Resting on a tyre's tread, this piece carries one side of a hanging step and guides a sliding hook leg. All positions are from its hinge bolt, an 8 mm bolt between two cheeks 25.5 mm apart: the post's flat top lies 12.5 mm below, from 14.5 to 39.5 mm in front, and stops the hinge; an upright web stands 39.5 mm in front, which the piece must pass when it swings down 90 degrees. The leg is 20 mm square, is pinned by an 8 mm cross pin 142 mm behind, and at full reach ends 105.5 mm behind, where at least 40 mm must stay guided. The tyre pushes up with 1,160 N anywhere along the piece, with no yield at 1.5 times that; 40,000 a year, outdoors.

A square tube is hinge, guide and stop in one. The cheeks take 25 mm outside. A 2 mm wall leaves a 21 mm bore, 0.5 mm a side round the leg; with 2.5 mm the leg would not slide.

It runs 156 mm back, 14 mm past the pin, and keeps 50.5 mm of the leg guided at full reach. Force at that end bends it with 1,160 x 0.156 = 181 N m. At about 1,230 mm³ that is 147 MPa, and 221 MPa at 1.5 times, so I use S355.

The nose reaches 36 mm forward and presses on the post with 181/0.036 = 5.0 kN. A longer nose would lower this, but its corners already swing at 38.1 mm, against a web at 39.5. The tube is sawn to 192 mm, drilled with two 8.4 mm holes, deburred and powder coated.

The model, in CadQuery:

```python
"""Sleeve."""

import cadquery as cq

TUBE = 25
TUBE_R = 3
SLEEVE_WALL = 2
HOLE = 8.4  # ISO 273 fine: takes an M8 bolt or an 8 mm clevis pin
NOSE, SLEEVE_L, SLEEVE_PIN = 36, 192, 142  # the nose and the depth pin count from the pivot
SLEEVE_HOLES = [(0, 0), (SLEEVE_PIN, 0)]


def rounded_bar(size, radius):
    """A square bar along y, over the length of the sleeve."""
    return (
        cq.Workplane("XZ", origin=(0, -NOSE, 0))
        .rect(size, size)
        .extrude(-SLEEVE_L)
        .edges("|Y")
        .fillet(radius)
    )


def cross_holes(places):
    """Pins along x, at each (y, z), to cut the holes with."""
    return cq.Workplane("YZ").pushPoints(places).circle(HOLE / 2).extrude(TUBE, both=True)


sleeve = (
    rounded_bar(TUBE, TUBE_R)
    .cut(rounded_bar(TUBE - 2 * SLEEVE_WALL, TUBE_R - SLEEVE_WALL))
    .cut(cross_holes(SLEEVE_HOLES))
)

result = sleeve
```
